We need the sheet for the stator core of a motor whose rotor runs outside it. 68 of them make one core, and 24 mm of length is free for the stack. All diameters share the motor's axis.

- Inside: an aluminium seat of 77.00 mm, with a key 2 mm wide that stands 0.8 mm proud.
- Outside: 42 magnets, 5.9 mm wide, their faces on a 100.04 mm diameter. They give about 0.95 T in the gap. Assembly errors can take 0.3 mm of that gap.
- Winding: 36 coils, one round each tooth, of wire 0.97 mm over its enamel. Each has six turns against the tooth and four over them.

Peak torque on the core is 21 N m; the field alternates at up to 588 Hz. Yearly need: 102,000.

At 102,000 a year a progressive die pays. It punches pilots, slots and bore, then blanks the outside. The strip is M270-35A with bonding varnish already on it. 68 sheets of 0.35 mm make 23.8 mm of steel, but varnish of about 0.005 mm a side adds 0.7 mm: at 24.5 mm the core is 0.5 mm too long for its place. It must have 66 sheets, which make 23.8 mm with their varnish; the yearly need then falls to 99,000.

The outside is 99 mm, which leaves a 0.52 mm gap, so assembly errors leave about 0.2 mm. Teeth are 3.8 mm wide and carry 5.9 × 0.95 / 3.8 = 1.5 T. Half that flux turns each way into the 2.5 mm yoke, at 1.1 T.

Shoes 1.1 mm thick keep the coils in, and the 1.8 mm slot mouths let the wire pass. The key's notch lies behind a tooth, where the yoke has most iron behind it. The 77.04 mm bore slides over the seat with room for adhesive.

CAD program (FreeCAD, mm):

```python
"""Stator lamination."""

import math

import FreeCAD as App
import Part
from FreeCAD import Vector

STATOR_SEAT_D = 77
SLOTS, STATOR_D, YOKE_D, CORE_PLAY = 36, 99, 82, 0.04
SHOE_T, SLOT_MOUTH, PUNCH_R = 1.1, 1.8, 0.3
TOOTH_W, KEY_NOTCH_W, KEY_NOTCH_DEPTH = 3.8, 2.1, 0.95
SHEET_T = 0.35

ORIGIN, Z_AXIS = Vector(0, 0, 0), Vector(0, 0, 1)


def round_corners(solid):
    """Round the upright edges of a punched shape."""
    upright = [e for e in solid.Edges if e.BoundBox.ZLength > SHEET_T / 2]
    return solid.makeFillet(PUNCH_R, upright)


def slot_outline():
    """One winding slot between two teeth, centred on +x."""
    def arc_points(r):
        # the arc ends on the flanks of the two neighbouring teeth
        a = math.pi / SLOTS - math.asin(TOOTH_W / 2 / r)
        x, y = r * math.cos(a), r * math.sin(a)
        return Vector(x, -y, 0), Vector(r, 0, 0), Vector(x, y, 0)

    inner = arc_points(YOKE_D / 2)
    outer = arc_points(STATOR_D / 2 - SHOE_T)
    room = Part.Wire([
        Part.Arc(*inner).toShape(),
        Part.LineSegment(inner[2], outer[2]).toShape(),
        Part.Arc(*reversed(outer)).toShape(),
        Part.LineSegment(outer[0], inner[0]).toShape(),
    ])
    slot = round_corners(Part.Face(room).extrude(Vector(0, 0, SHEET_T)))
    mouth = Part.makeBox(4 * SHOE_T, SLOT_MOUTH, SHEET_T,
                         Vector(STATOR_D / 2 - 2 * SHOE_T, -SLOT_MOUTH / 2, 0))
    return slot.fuse(mouth).removeSplitter()


bore_r = (STATOR_SEAT_D + CORE_PLAY) / 2
slot = slot_outline()
slots = [slot.rotated(ORIGIN, Z_AXIS, (i + 0.5) * 360 / SLOTS) for i in range(SLOTS)]

key_notch = round_corners(
    Part.makeBox(2 * KEY_NOTCH_DEPTH, KEY_NOTCH_W, SHEET_T,
                 Vector(bore_r - KEY_NOTCH_DEPTH, -KEY_NOTCH_W / 2, 0)))

# turned by half a pitch so that the seam of the rim falls in a slot mouth
lamination = Part.makeCylinder(STATOR_D / 2, SHEET_T).rotated(ORIGIN, Z_AXIS, 180 / SLOTS)
lamination = lamination.cut(Part.makeCylinder(bore_r, SHEET_T))
lamination = lamination.cut([key_notch] + slots)

result = lamination
Part.show(result)
```
